This part insulates the lid of a heated optics box.

- The box measures 854.7 x 264.7 mm inside its sheet walls. Its sides are already lined with 20 mm foam, flush with the top edge of the walls. Datum: that top edge.
- The sheet-metal lid's underside lies 20 mm above the datum. The lid is 860.8 x 270.8 mm inside its skirts, with 3.2 mm inside bends.
- No cable, tube or screw passes through the lid's flat top.
- The box runs up to 30 K above the room. No more than 15 W may leave through the lid.
- The lid comes off for service and must bring this part with it. No load but its own weight.

One per instrument, 150 a year.

A single flat board does the job: 854.7 x 264.7 x 20 mm, glued under the lid so that it lifts away with it. It fills the 20 mm gap and closes down on the top of the side liners, so no air path is left between them.

The outline follows the inside of the box, not the lid. That keeps the foam off the sheet edges of the walls and leaves about 3 mm to the lid's skirts, which clears their bends. The corners are rounded to 3 mm. With foam of 0.035 W/m K the loss is 0.226 m² x 0.035 / 0.02 m x 30 K = 12 W, under the limit of 15 W. The board is laser-cut, since 150 a year do not need a cutting die.

The part in OpenSCAD (millimetres):

```openscad
// Lid foam.

$fn = 96;

SHEET = 2.66;
BOX_X = 430;
BOX_Y = 135;
FOAM = 20;

FOAM_X = BOX_X - SHEET;
FOAM_Y = BOX_Y - SHEET;

module rectangle(x, y, radius) {
    offset(r = radius)
        square([x - 2 * radius, y - 2 * radius], center = true);
}

module liner(length, width) {
    linear_extrude(height = FOAM)
        rectangle(length, width, 3);
}

liner(2 * FOAM_X, 2 * FOAM_Y);
```
